A small robot arm tilts between two supports on a steel deck. Design the support for either end; with two per machine we need 600 a year.

Datum: the tilt axis, at the support's face toward the arm. Outward is away from the arm.

- Deck: 43 mm below, with two M5 screws from underneath, 30 mm apart and 9 mm outward.
- Both ends: a 15 x 28 x 7 bearing from 5 to 12 mm outward, behind a 28 mm seal 5 mm wide.
- Drive end: a gearbox face 18 mm outward, with a 22 mm pilot 2 mm long and M3 threads on a 31 mm square. Its screws go in from the arm's side and may not stand proud.
- Far end: a 6 mm stop pin pressed in 30 mm below the axis, standing outward. The 15 mm shaft runs on through the support, to 32 mm outward.

Peak torque is 3 N m, so the stop takes 100 N. A cover leaves 65 mm above the deck, but on one side it curves down, to 64 mm at 23 mm from the axis; which side differs between the ends. Sugar dust and wiping.

The two ends ask for different things, but none of them clash, so one bracket carries both sets of holes. That halves the set-ups, and each end ignores what it doesn't use.

It is a block 46 mm wide, 64.5 mm high and 18 mm thick, milled from 6061-T6 flat bar. The thickness puts the gearbox at its place and gives the M5 threads a full footing. A folded sheet would need a separate bearing seat.

A 27.98 mm bore, 12 mm deep, takes seal and bearing with a light press. Beyond it a 22.1 mm hole leaves a shoulder for the outer ring and centres the gearbox's pilot, so motor and bearing share an axis.

The M3 heads sink into 6 mm counterbores, 6 mm deep. The upper corners have 9 mm radii and still leave 2.6 mm beside them.

At peak torque the feet see 3 / 0.030 = 100 N each, which is easy for M5 threads 12 mm deep.

CAD program (FreeCAD, mm):

```python
"""Trunnion bracket. The origin is on the tilt axis, at the face toward the arm; z (UP) points outward, and y (BACK) points up from the deck."""

import FreeCAD as App
import Part
from FreeCAD import Vector

UP = Vector(0, 0, 1)
BACK = Vector(0, 1, 0)


def square(pitch, z=0):
    return [Vector(x * pitch / 2, y * pitch / 2, z) for x in (-1, 1) for y in (-1, 1)]


PITCH = {3: 0.5, 4: 0.7, 5: 0.8, 6: 1, 8: 1.25}
CORE = {3: 2.5, 4: 3.3, 5: 4.2}
CLEAR = {3: 3.4, 4: 4.5, 5: 5.5, 6: 6.6, 8: 8.5}
THREAD = {3: 8, 4: 11, 5: 12}  # depth of blind threads
DECK = 565
B6902 = (15, 28, 7, 19.2)
TILT_Z = 608
AXIS_H = TILT_Z - DECK
TRUNNION = (46, 18)
TRUNNION_TOP = 21.5
TRUNNION_SEAT = 12
TRUNNION_FEET = [Vector(x, -AXIS_H, 9) for x in (-15, 15)]
TRUNNION_BORE = B6902[1] - 0.02  # N7
TRUNNION_OUTLINE = [(side * TRUNNION[0] / 2, *corner) for side, corner in ((-1, (-AXIS_H, 1)), (1, (-AXIS_H, 1)), (1, (TRUNNION_TOP, 9)), (-1, (TRUNNION_TOP, 9)))]
NEMA17 = square(31)
NEMA_PILOT = 22
NEMA17_HEADS = (6, 6)
STOP_R = 30
STOP_PIN = (6, 24)
STOP_HOLE = Vector(0, -STOP_R, TRUNNION[1])


def rods(d, points, along, length):
    return [Part.makeCylinder(d / 2, length, p, along) for p in points]


def disc(d, z0, z1):
    return rods(d, [Vector(0, 0, z0)], UP, z1 - z0)


def holes(d, points, along=UP, reach=3.5):
    """Holes through the wall that lies within reach of each point."""
    return rods(d, [p - along * reach for p in points], along, 2 * reach)


def rounded(shape, corners, height):
    """A block with its upright edges rounded at corners (u, v, radius)."""
    for u, v, radius in corners:
        middle = Vector(u, v, height / 2)
        edges = [e for e in shape.Edges if e.CenterOfMass.distanceToPoint(middle) < 0.01]
        shape = shape.makeFillet(radius, edges)
    return shape


def bore(d, depth, edge=0.5):
    """A blind bore up from z = 0, with its mouth chamfered."""
    mouth = Part.makeCone(d / 2 + edge, d / 2, edge)
    return mouth.fuse(Part.makeCylinder(d / 2, depth - edge, Vector(0, 0, edge))).removeSplitter()


def pilot_depth(size, depth):
    return depth + 3 * PITCH[size]


def tapped(size, points, along, depth):
    """Blind threads, drilled three pitches deeper."""
    core, deep = CORE[size], pilot_depth(size, depth)
    tools = []
    for p in points:
        thread = Part.makeCylinder(size / 2, depth, p, along)
        pilot = Part.makeCylinder(core / 2, deep - depth, p + along * depth, along)
        tip = Part.makeCone(core / 2, 0, 0.3 * core, p + along * deep, along)
        tools.append(thread.multiFuse([pilot, tip]).removeSplitter())
    return tools


thick = TRUNNION[1]
block = Part.makeBox(TRUNNION[0], AXIS_H + TRUNNION_TOP, thick, Vector(-TRUNNION[0] / 2, -AXIS_H, 0))
bracket = rounded(block, TRUNNION_OUTLINE, thick)

cuts = [bore(TRUNNION_BORE, TRUNNION_SEAT)]
cuts += disc(NEMA_PILOT + 0.1, 0, thick)
cuts += holes(CLEAR[3], NEMA17, reach=thick)
cuts += rods(NEMA17_HEADS[0], NEMA17, UP, NEMA17_HEADS[1])
cuts += tapped(5, TRUNNION_FEET, BACK, THREAD[5])
cuts += holes(STOP_PIN[0], [STOP_HOLE], reach=thick)
for tool in cuts:
    bracket = bracket.cut(tool)

result = bracket.removeSplitter()
Part.show(result)
```
